This plate closes the rear of a desktop router's base and carries the long axis's motor. Datum: the screw's axis on the plate's outer face.

- Two 20 mm h6 guide shafts, ends tapped M8, at 168 mm either side, level with the screw.
- Outside: a NEMA 23 motor, pilot 38.1, holes on a 47.14 square.
- Inside: a bearing housing with a 36 mm spigot 3 long and M4 screws on 44 x 30. Thrust reaches 1,190 N at a stall.
- Bed underside 55 above; its M4 screws stand at 30 pitch from 15 to 165 each side. Edge strips are screwed at ±190.
- M6 foot studs enter from below at ±177, through 4 mm of rail; the plate's underside is 29 below the axis.
- A side rail is held by an M4 screw in the left end, seen from outside, 2 below the axis; the base is 400 wide.
- An M6 x 8 buffer stud inside, 32 above the axis, and an M4 earth point outside.
- Workshop dust; 800 a year.

The outline is the same along all 400 mm, so I extrude it in 6063-T6: 320 m a year justifies a section. It is sawn, milled on both faces, tapped in a jig and anodised, with a bare land at the earth screw.

The wall is 15 mm. At each shaft, an 8.5 mm counterbore hides the M8 head and a 2.5 mm pocket locates the shaft, which leaves 4 mm between them. A lip at the top widens the bed's seat from 15 to 23 mm.

A 36 mm H7 bore goes through for the housing's spigot, and a 38.2 mm recess 2 deep takes the motor's pilot, so both sit on the screw's axis. The housing's four M4 threads go right through; a stall puts about 1,190 / 4 = 300 N on each screw. Foot threads are 12 deep, for the 10 mm of stud that gets past the rail.

The part in build123d (millimetres):

```python
"""Rear plate."""

from collections import namedtuple
from build123d import *

BUFFER_Z = 78
BUFFER_STUD = 8
LEAD_IN = 0.5  # chamfer at the mouth of every seat
PITCH = {3: 0.5, 4: 0.7, 5: 0.8, 6: 1.0, 8: 1.25, 30: 1.0}  # M30 is a fine thread
CLEARANCE = {3: 3.4, 4: 4.5, 5: 5.5, 6: 6.6, 8: 9.0}
COUNTERBORE = {4: 8, 5: 10, 6: 11, 8: 14}
DOWEL_FLOAT = 1  # each way, in a slot: of two dowels, one stands in a hole and one in a slot that points at it, so their distance is free
BASE_W, BASE_L = 400, 540
FOOT_H = 13
FOOT_X = 177
RAIL_T = 4
RAIL_SCREW_Z = 44
PLATE_T, PLATE_H, LIP_W, LIP_H, LIP_R = 15, 84, 23, 8, 2
PLATE_Z = FOOT_H + RAIL_T
BED_Z = PLATE_Z + PLATE_H
BED_COUNT = 6
BED_W = 60
SLOT_PITCH = 30
STRIP_W = 20
BED_XS = [(k - (BED_COUNT - 1) / 2) * BED_W for k in range(BED_COUNT)]
Guide = namedtuple("Guide", "d span screw bush_d bush_l clip_t groove_d lug", defaults=(0, 0, 0))
Y_GUIDE = Guide(20, 336, 8, 32, 42, 1.2, 33.7, 5.4)
SHAFT_SEAT = 2.5
MOTOR_PITCH = 47.14
MOTOR_PILOT = 38.1
HOUSING_SCREWS = (44, 30)
SPIGOT_D = 36
Y_Z = 46
FRAME_EARTH_AT = (-150, 85)  # on the rear plate
WAY = {"+X": (1, 0, 0), "-X": (-1, 0, 0), "+Y": (0, 1, 0), "-Y": (0, -1, 0), "+Z": (0, 0, 1), "-Z": (0, 0, -1)}
Holes = namedtuple("Holes", "kind d side places depth through sink_d sink angle", defaults=(False, 0, 0, 0))
BOTH = (-1, 1)


def tapped(m, side, places, depth, through=False):
    return Holes("tap", m, side, places, depth, through)


def clear(m, side, places, depth, sink=0):
    """Clearance holes for a screw, counterbored by sink."""
    return Holes("drill", CLEARANCE[m], side, places, depth, True, COUNTERBORE[m] if sink else 0, sink)


def seat(d, side, places, depth, through=False):
    """An H7 bore with a lead-in, flat-bottomed unless it goes through."""
    return Holes("seat", d, side, places, depth, through)


def corners(across, along):
    return [(u * across / 2, v * along / 2) for u in BOTH for v in BOTH]


MOTOR_HOLES = corners(MOTOR_PITCH, MOTOR_PITCH)
ENDS = (PLATE_T / 2, BASE_L - PLATE_T / 2)  # the end plates' middles
PLATE_LOW, PLATE_HIGH = PLATE_Z - Y_Z, BED_Z - Y_Z
PLATE_SECTION = [(0, PLATE_LOW), (PLATE_T, PLATE_LOW), (PLATE_T, PLATE_HIGH - LIP_H), (LIP_W, PLATE_HIGH - LIP_H), (LIP_W, PLATE_HIGH), (0, PLATE_HIGH)]
Y_SHAFT_XS = [s * Y_GUIDE.span / 2 for s in BOTH]
Y_SHAFT_SCREWS = clear(8, "-Y", [(x, 0, 0) for x in Y_SHAFT_XS], PLATE_T, 8.5)
PLATE_HOLES = [
    Y_SHAFT_SCREWS,
    seat(Y_GUIDE.d, "+Y", [(x, PLATE_T, 0) for x in Y_SHAFT_XS], SHAFT_SEAT),
    tapped(4, "+Z", [(x + s * SLOT_PITCH / 2, ENDS[0], PLATE_HIGH) for x in BED_XS for s in BOTH], 11),
    tapped(4, "+Z", [(s * (BASE_W - STRIP_W) / 2, ENDS[0], PLATE_HIGH) for s in BOTH], 11),
    tapped(6, "-Z", [(s * FOOT_X, ENDS[0], PLATE_LOW) for s in BOTH], 12),
    tapped(6, "+Y", [(0, PLATE_T, BUFFER_Z - Y_Z)], BUFFER_STUD + 1.5),
]
FRAME_EARTH_HOLE = tapped(4, "-Y", [(-FRAME_EARTH_AT[0], 0, FRAME_EARTH_AT[1] - Y_Z)], 10)
REAR_PLATE_HOLES = PLATE_HOLES + [
    seat(SPIGOT_D, "+Y", [(0, PLATE_T, 0)], PLATE_T, True),
    seat(MOTOR_PILOT + 0.1, "-Y", [(0, 0, 0)], 2),
    tapped(5, "-Y", [(x, 0, z) for x, z in MOTOR_HOLES], PLATE_T, True),
    tapped(4, "+Y", [(x, PLATE_T, z) for x, z in corners(*HOUSING_SCREWS)], PLATE_T, True),
    tapped(4, "-X", [(-BASE_W / 2, ENDS[0], RAIL_SCREW_Z - Y_Z)], 10),
    FRAME_EARTH_HOLE,
]
LOW = (Align.CENTER, Align.CENTER, Align.MIN)
HIGH = (Align.CENTER, Align.CENTER, Align.MAX)


def facing(side, places):
    """A location at each place, with its z toward that side."""
    return [Location(Plane(place, z_dir=WAY[side])) for place in places]


def drill(*patterns):
    """Cuts hole patterns into the part that is being built."""
    for h in patterns:
        with Locations(*facing(h.side, h.places)):
            if h.kind == "seat" or h.sink:
                r = (h.sink_d or h.d) / 2
                Cone(r, r + LEAD_IN, LEAD_IN, align=HIGH, mode=Mode.SUBTRACT)
            if h.kind == "groove":
                with Locations((0, 0, -h.depth)):
                    Cylinder(h.d / 2, h.sink, align=LOW, mode=Mode.SUBTRACT)
            elif h.kind == "slot":
                with Locations(Rot(0, 0, h.angle)):
                    Box(2 * DOWEL_FLOAT, h.d, h.depth, align=HIGH, mode=Mode.SUBTRACT)
                    with GridLocations(2 * DOWEL_FLOAT, 0, 2, 1):
                        Hole(h.d / 2, h.depth)
            elif h.sink:
                CounterBoreHole(h.d / 2, h.sink_d / 2, h.sink, h.depth)
            else:
                Hole(h.d / 2, h.depth)
            if h.kind == "tap" and not h.through:
                Hole((h.d - PITCH[h.d]) / 2, h.depth + 3 * PITCH[h.d])
            if h.kind == "ream" and not h.through:
                Hole(h.d / 2 - 0.1, h.depth + 0.55)


def end_plate_section():
    with BuildSketch() as section:
        Polygon(*PLATE_SECTION, align=None)
        fillet(section.vertices().sort_by_distance(PLATE_SECTION[2])[0], LIP_R)
    return section.sketch


holes = REAR_PLATE_HOLES

with BuildPart() as plate:
    extrude(Plane.YZ * end_plate_section(), BASE_W / 2, both=True)
    drill(*holes)

result = plate.part
```
